Background: two cable chains feed the two heads on a laser cutter's crossbeam. Their resting runs need a shelf behind the beam, and their fixed ends need an anchor. Datum: mid-length of the beam, on its back face at mid-height; x along, y rearward, z up.

- The beam's back has a T-slot at z = 0 along its whole length, for M5 nuts.
- The chains are 17 mm wide and run along the line y = 24. One 4 mm hole fixes each, at x = -20 and x = 20.
- The chain floor should lie 15 to 20 mm below the datum.
- Support the chains over at least the middle 450 mm, and stop them sliding off the back.
- A fixed housing comes within 41 mm of the beam's back.
- Chains and hoses weigh up to 1 kg together. The tray moves with the beam.
- 300 a year.

A channel gives the shelf, the fixing face and the guard in one piece. It is laser cut from 1.5 mm DC01 steel, bent along two lines and powder coated, so it needs no tooling of its own.

It is 520 mm long and 35 mm deep, which leaves 6 mm to the fixed housing. The front flange, 28 mm high, lies against the beam. Three M5 screws hold it at x = -220, 0 and 220, so the longest free span is 220 mm.

The screw line is 19 mm above the underside, which puts the floor 17.5 mm below the datum. At the rear a lip 15 mm high keeps the chains in. A 17 mm chain on the line y = 24 ends at 32.5, and the lip's inner face is at 33.5.

Two 4 mm holes in the floor anchor the chains.

The model, in CadQuery:

```python
"""Chain tray. z = 0 is its underside, 19 below the brief's datum; x and y are the brief's."""

import cadquery as cq

CLEAR = {3: 3.4, 4: 4.5, 5: 5.5, 6: 6.6}
PLATE_H, PLATE_T = 46, 8  # the plate that carries a head: its underside, forward of the beam's back, and its thickness
TRAY_SCREWS = (-220, 0, 220)
SHEET_T, BEND_R = 1.5, 1.5
CHAIN_RUN = 47
CHAIN_AT, CHAIN_ANCHOR = 31, 20  # the holes in the top of a head's bracket, which holds the chain's moving end; those in the tray, from its middle
CHAIN_HOLE_D = 4
TRAY_L, TRAY_W, TRAY_LOW, TRAY_BACK, TRAY_LIP = 520, 35, 19, 28, 15
PLATE_TOP = PLATE_H + PLATE_T

BEND_OUT = BEND_R + SHEET_T
TRAY_ANCHORS = [(x, CHAIN_RUN + CHAIN_AT - PLATE_TOP) for x in (-CHAIN_ANCHOR, CHAIN_ANCHOR)]  # each chain's fixed end, in line with its moving end

inner = TRAY_W - SHEET_T
side = [(0, TRAY_BACK), (0, 0), (TRAY_W, 0), (TRAY_W, TRAY_LIP), (inner, TRAY_LIP), (inner, SHEET_T), (SHEET_T, SHEET_T), (SHEET_T, TRAY_BACK)]
inner_bends = cq.selectors.BoxSelector((-1, SHEET_T - 0.5, SHEET_T - 0.5), (1, inner + 0.5, SHEET_T + 0.5))

tray = (
    cq.Workplane("YZ")
    .polyline(side)
    .close()
    .extrude(TRAY_L / 2, both=True)
    .edges(inner_bends)
    .fillet(BEND_R)
    .faces("<Z")
    .edges("|X")
    .fillet(BEND_OUT)
)

# screw holes through the back
tray = (
    tray.copyWorkplane(cq.Workplane("XZ", origin=(0, 0, TRAY_LOW)))
    .pushPoints([(x, 0) for x in TRAY_SCREWS])
    .hole(CLEAR[5], SHEET_T)
)

# chain anchors through the floor
tray = (
    tray.copyWorkplane(cq.Workplane("XY", origin=(0, 0, SHEET_T)))
    .pushPoints(TRAY_ANCHORS)
    .hole(CHAIN_HOLE_D, SHEET_T)
)

result = tray
```
